- Job: holds the two upright side walls of a tracked mower at their distance, above the track drives.
- Datum: the midpoint between the walls. Their flat inner faces stand at 300 mm to each side; both are 4 mm steel sheet.
- Load: up to 1.2 kN along the part, push or pull, when the mower stands across a 45° slope.
- Room: a circle of 40 mm diameter about its axis. Beyond it lie electric leads and a fuel tank.
- Outdoors, hosed down, shaken by an engine.
- 1,000 a year.

The load is small for any steel section, so stiffness in handling and an easy joint to thin walls decide. I choose mild steel square tube, 20 × 20 × 2 mm, which can be welded to the walls all round its ends.

Its 134 mm² carry 1.2 kN at 9 MPa. Over 600 mm Euler's formula gives 40 kN, but mild steel yields at 235 MPa, here 31 kN, and a tube is never quite straight: it would buckle at about 19 kN, still some 16 times the load. A solid bar of the same size would weigh 1.9 kg instead of 0.6 kg and gain nothing here.

The tube is sawn square to 600 mm, so it also sets the distance between the walls in the jig. Both ends are closed by the walls, and hot air must escape during welding. A 4 mm hole in the middle of the underside vents it, where rain does not stand.

The model, in CadQuery:

```python
"""Cross tube. Ties the walls together over the drives."""

import cadquery as cq

HALF = 304
WALL_T = 4
THIN_T = 2
INSIDE = HALF - WALL_T
CROSS_W = 20
CROSS_R = 4


def square_tube(w, half):
    bore_w = w - 2 * THIN_T
    bore = cq.Workplane("XY").box(bore_w, 2 * half, bore_w).edges("|Y").fillet(CROSS_R - THIN_T)
    return cq.Workplane("XY").box(w, 2 * half, w).edges("|Y").fillet(CROSS_R).cut(bore)


half = INSIDE

tube = square_tube(CROSS_W, half)
vent = cq.Workplane("XY").circle(4 / 2).extrude(-CROSS_W)
tube = tube.cut(vent)  # vents the hollow while it is welded

result = tube
```
